A dust-tight box behind a welding robot's base holds the cable connections, and this part closes its underside and its rear. With x measured rearward from the swivel axis and z up from the foot, it meets a front wall at x = 177.9, side walls 246 mm apart inside, and a roof whose underside is at z = 158, which curves into the sides with 2 mm inside radius and ends at x = 299; the box's underside is at z = 8, and these walls are 2 mm steel. A removable, gasketed connector plate, 242 wide and 142 high, covers the rear with its middle at z = 81; its sockets and nuts reach inward within 90 mm either side of the middle and from z = 31 to 120, plugs are pushed in by hand, and 400 are needed a year.

The part has to close two sides of the box, seal to its neighbours and carry a plate that comes off. I make both walls from one piece of 2 mm S235, laser cut and bent once, so the lower rear edge needs no seam. The steel matches the other walls, and the remaining edges are welded to them. The upper corners of the rear wall have 2 mm radii to fit the bends under the roof.

The window is 208 × 108 mm. It clears the sockets and leaves a flat land of at least 15 mm all round under the connector plate for the gasket.

Six M4 screws hold that plate. A thread cut in 2 mm sheet would have fewer than three turns, so the wall has six 5.4 mm holes for self-clinching nuts, three above the window and three below.

The part in CadQuery (millimetres):

```python
"""Box floor."""

import cadquery as cq

CORNER = 10.5  # radius in milled pockets and cut windows
SQUEEZED = 0.85

J1_STOP_FACE = 175
CLINCH_HOLE = 5.4  # for self-clinching nuts M4
BOX_SIDE, BOX_TOP, BOX_REAR, BOX_T = 123, 158, 297, 2  # inside faces of the box behind the base
BOX_LOW = 8
BOX_FRONT = J1_STOP_FACE + SQUEEZED
PANEL_WINDOW, PANEL_Z = (208, 108), 81
PANEL_SCREWS = [(y, z) for y in (-108, 0, 108) for z in (PANEL_Z - 61, PANEL_Z + 61)]


def box_floor():
    """Floor and rear wall"""
    front, bend, face = BOX_FRONT + BOX_T, BOX_REAR - BOX_T, BOX_REAR + BOX_T
    rise = BOX_LOW + 2 * BOX_T
    sheet = (
        cq.Workplane("XZ")
        .moveTo(front, BOX_LOW)
        .lineTo(bend, BOX_LOW)
        .tangentArcPoint((face, rise), relative=False)
        .lineTo(face, BOX_TOP)
        .lineTo(BOX_REAR, BOX_TOP)
        .lineTo(BOX_REAR, rise)
        .tangentArcPoint((bend, BOX_LOW + BOX_T), relative=False)
        .lineTo(front, BOX_LOW + BOX_T)
        .close()
        .extrude(BOX_SIDE, both=True)
        .edges("|X")
        .edges(">Z")
        .fillet(BOX_T)
    )
    rear = cq.Workplane("YZ", origin=(BOX_REAR, 0, 0))
    window = rear.center(0, PANEL_Z).rect(*PANEL_WINDOW).extrude(BOX_T).edges("|X").fillet(CORNER)
    holes = rear.pushPoints(PANEL_SCREWS).circle(CLINCH_HOLE / 2).extrude(BOX_T)
    return sheet.cut(window).cut(holes)


result = box_floor()
```
